We need a swinging stop for a robot's swivel axis, so that the turret can turn almost a full circle. A pin under the turret strikes its upper end from either side and swings it up to 12° against a buffer.

Datum is the level pivot axis. The pivot is a shoulder screw, Ø16 × 30 with an 18 mm M12 thread, which comes through a 25 mm long bush in the wall. The pin, Ø22 at the top and tapered by 12° a side to Ø16.5 at its end, hangs 23.5 mm in front of the bush's end and reaches from 91 down to 78 above the pivot. The plate that holds it lies at 91.

Two buffers, Ø40 × 30 with M6 screws and rated 30 kN, sit between lever and abutments. The abutments are 81 apart and end 67 above the pivot. The buffers should be lightly squeezed at rest. Free depth in front of the bush is 39.5 mm, and the floor lies 20 below the pivot.

A full-speed stop brings 15 kN at the pin. Yearly need: 200.

Leverage decides this part. With the pin at the lever's top, 89 mm up, and the buffers at 45, a buffer feels 15 × 89 / 45 = 29.7 kN of its 30. Lower buffers would be overloaded, and higher ones would soon pass the abutments' ends: their rims already reach 65 of 67.

The shank is 22 wide, which squeezes each buffer by 0.5 mm, and 28 thick. At the M6 hole for the buffers it bends with 15,000 × 44 / (22 × 22² / 6) = 370 MPa. S235 yields at 225 in this thickness, so the lever is milled from 42CrMo4, which carries this when tempered, and blackened.

The top ends 2 mm under the plate, which keeps it clear as it swings, and has R3 corners. The foot is Ø30 round the pivot and blends into the shank by R8. A Ø16 seat, 4.5 deep, centres the screw's shoulder and leaves 0.5 mm of end play at the bush. The M12 thread behind it makes lever and screw turn together.

The model, in OpenSCAD:

```openscad
// Stop lever. The pivot's axis is z, y points up, and the face at z = 28 lies toward the bush. LEVER's x and z are its place in the robot.

$fn = 96;
eps = 0.01;

lead = 0.5;  // lead-in chamfer on seats and spigots

buffer_screw = 6;

// J1 stop lever; buffers and length from its pivot
lever_x = [124, 152];
lever_half = 11;
lever_foot = 30;
lever_buffers = 45;
lever_length = 89;
lever_blend = 8;
lever_corner = 3;

// ISO 7379 shoulder screw
pivot_d = 16;
pivot_seat = 4.5;
pivot_screw = 12;

lever_thick = lever_x[1] - lever_x[0];

module pivot_hole() {
    // pivot seat
    translate([0, 0, lever_thick - pivot_seat])
        cylinder(d = pivot_d, h = pivot_seat + eps);
    translate([0, 0, lever_thick - lead])
        cylinder(r1 = pivot_d / 2, r2 = pivot_d / 2 + lead + eps, h = lead + eps);

    // pivot thread
    translate([0, 0, -eps])
        cylinder(d = pivot_screw, h = lever_thick - pivot_seat + 2 * eps);
}

module buffer_hole() {
    translate([0, lever_buffers, lever_thick / 2])
        rotate([0, 90, 0])
            cylinder(d = buffer_screw, h = 2 * lever_half + 2 * eps, center = true);
}

module lever_outline() {
    offset(r = -lever_blend) offset(delta = lever_blend)
        union() {
            circle(d = lever_foot);
            offset(r = lever_corner) offset(delta = -lever_corner)
                translate([-lever_half, 0])
                    square([2 * lever_half, lever_length]);
        }
}

difference() {
    linear_extrude(height = lever_thick)
        lever_outline();
    pivot_hole();
    buffer_hole();
}
```
